A joint in an ultra-high vacuum chamber for cold atoms needs this flange, which in two of its three places also seats a glass mirror. From its sealing face: it mates to ISO 3669 CF63, 114 mm across and 17.5 mm thick, with eight M8 screws on 92 mm that come from the other flange, and a copper gasket 2 mm thick in an 82.5 mm recess, bitten on a 77.2 mm circle. The mirror's rim, 66 mm across and 7 mm thick, has its top 1.5 mm below the face; its body, 58 mm across, hangs below. A titanium tube, 70 mm outside with a 2 mm wall, ends 11.5 mm below the face. The chamber is baked, and nothing magnetic may stand near the atoms. Fifteen are needed a year.

The flange must join a titanium tube without a leak and stay non-magnetic, so it is grade 2 titanium too and can be welded to it. I turn it from thick tube.

From below, a 70.2 mm socket, 6 mm deep, centres the chamber tube. From above, a 66.1 mm seat takes the mirror's rim down to 9 mm above the lower face. Between them a 3 mm ledge with a 60 mm bore is left. It reaches 3 mm under the rim all round, of which its 0.5 mm chamfer leaves 2.5 mm to bear, and lets the 58 mm body through.

The knife edge lies 0.7 mm below the face. Half the gasket is 1 mm, so the edge sinks 0.3 mm into the copper when the flanges meet. Its tip is 0.2 mm wide, and its outer flank slopes at 20°. The lathe cuts that flank too; the mill cuts only the bolt circle and the two leak-check grooves. The eight M8 threads go right through.

With a plain sealing face, helium would have no sure way to the gasket once the faces meet, and a leak test could miss a leak. So two opposite grooves, 3 mm wide and 1.2 mm deep, are milled midway between screws from the rim into the gasket's recess. Their floor lies 0.2 mm below the gasket's underside, so the helium gets under it too. The cutter's round end stops 0.75 mm inside the recess's wall: that opens the groove, yet stays 1.8 mm outside the knife edge and above its flank.

The part in CadQuery (millimetres):

```python
"""Seat flange. Its lower face, on the tube's side, is z = 0; the sealing face is z = 17.5."""

import math
import cadquery as cq

CHAMFER = 0.5
CF_D, CF_T, CF_PCD, CF_BORE, CF_SOCKET = 114, 17.5, 92, 60, 6  # ISO 3669 CF63
CF63 = (82.5, 77.2, 63.6)
GASKET_T = 2
KNIFE_BITE, KNIFE_LAND, KNIFE_ANGLE, KNIFE_FLOOR, KNIFE_R = 0.3, 0.2, 20, 1.5, 0.5  # each edge sinks so far into the copper when the flanges meet
CHAMBER_D = 70
PYRAMID_RIM = (66, 7)
LEAK_GROOVE = (3, 1.2, 0.75)  # width, depth, and how far its round end runs into the gasket's recess

KNIFE_TIP, KNIFE_SLOPE = GASKET_T / 2 - KNIFE_BITE, math.tan(math.radians(KNIFE_ANGLE))

# Half section of the turned piece; its outer corners are chamfered
rim, socket, bore, seat = CF_D / 2, (CHAMBER_D + 0.2) / 2, CF_BORE / 2, (PYRAMID_RIM[0] + 0.1) / 2
seat_z = CF_T - KNIFE_FLOOR - PYRAMID_RIM[1]
flange = (
    cq.Workplane("XZ")
    .polyline([
        (socket + CHAMFER, 0),
        (rim - CHAMFER, 0),
        (rim, CHAMFER),
        (rim, CF_T - CHAMFER),
        (rim - CHAMFER, CF_T),
        (seat, CF_T),
        (seat, seat_z),
        (bore + CHAMFER, seat_z),
        (bore, seat_z - CHAMFER),
        (bore, CF_SOCKET + CHAMFER),
        (bore + CHAMFER, CF_SOCKET),
        (socket, CF_SOCKET),
        (socket, CHAMFER),
    ])
    .close()
    .revolve(360, (0, 0), (0, 1))
)

# The gasket's recess with its knife edge, sunk down from the flange's face
wall, inner, outer = CF63[0] / 2, (CF63[1] - KNIFE_LAND) / 2, (CF63[1] + KNIFE_LAND) / 2
knife_recess = (
    cq.Workplane("XZ")
    .polyline([
        (0, CF_T),
        (wall, CF_T),
        (wall, CF_T - KNIFE_TIP - (wall - outer) * KNIFE_SLOPE),
        (outer, CF_T - KNIFE_TIP),
        (inner, CF_T - KNIFE_TIP),
        (inner - (KNIFE_FLOOR - KNIFE_TIP) * KNIFE_SLOPE, CF_T - KNIFE_FLOOR),
        (0, CF_T - KNIFE_FLOOR),
    ])
    .close()
    .revolve(360, (0, 0), (0, 1))
    .edges("<Z")
    .fillet(KNIFE_R)
)

result = (
    flange.cut(knife_recess)
    .copyWorkplane(cq.Workplane("XY", origin=(0, 0, CF_T)))
    .polarArray(CF_PCD / 2, 22.5, 360, 8)
    .circle(8 / 2)
    .cutThruAll()  # M8
    .pushPoints([(-CF_D / 2, 0), (CF_D / 2, 0)])  # leak-check grooves, midway between screws
    .slot2D(CF_D - CF63[0] + 2 * LEAK_GROOVE[2], LEAK_GROOVE[0])
    .cutBlind(-LEAK_GROOVE[1])
)
```
